The large gear that turns a glass lifter's pane needs a wall round its teeth, to keep out fingers, sleeves and grit; 80 are wanted a year, for outdoor use and the odd knock. It stands on the rear face of a flat guard disc 326 mm across, on the gear's axis: from that face the gear, 312 mm over its teeth, reaches back to 23.6 mm, a thin shield of 319 mm turning with it to 25.1 mm, and the lifter's arms sweep past at 30 mm. Straight below, a pinion 57 mm over its teeth meshes at 178.5 mm from the axis, under a separate hood 96 mm wide.

A wall that carries no load can be thin sheet, so this is a strip of 1.52 mm DC01, laser-cut to about 940 x 26 mm and rolled. Bare DC01 would rust outdoors, so it is zinc-plated once welded to the disc. At 80 a year a drawn cover would not repay its tool.

The outside follows the disc at 326 mm, which puts a weld on the edge of both. Inside, 2 mm remain round the turning shield and 5.5 mm round the teeth.

The width of 26 mm is set between two neighbours. It ends 0.9 mm past the shield, which closes the guard from behind, and stays 4 mm short of the arms.

The ring is open over 28 degrees at the bottom, where the pinion comes in. The gap is 79 mm wide, which leaves 16 mm from each end to the pinion's teeth and lies within the hood's width. From behind it is not closed: the hood's rear wall starts 164 mm from the axis, so a slit of 4.5 mm stays between it and the shield, with the pinion's teeth 3.5 mm inside, where ISO 13857 asks for 10 mm. The hood's designer is therefore asked for a tongue on that wall, 76 mm wide, that reaches in between the band's ends to an arc 161.5 mm from the axis; at its corners the sheet has to rise 1.5 mm above the wall's straight top edge. The slit is then 2 mm, as round the rest of the shield, and for that the standard asks only 2 mm of depth. The band's gap suits the tongue, with 1 mm free at each side. Without the tongue the lifter must not be run.

The part in OpenSCAD (millimetres):

```openscad
// Guard band. It stands on the guard disc at z = 0, with z towards the arms.
//
// The gap is the last 28 degrees before the +x axis; on the lifter the ring is turned to bring it to the bottom.

$fn = 360;

T_SKIN = 1.52;
GUARD_R = 163;
GUARD_W = 26;
GUARD_GAP = 14;

rotate_extrude(angle = 360 - 2 * GUARD_GAP)
    translate([GUARD_R - T_SKIN, 0])
        square([T_SKIN, GUARD_W]);
```
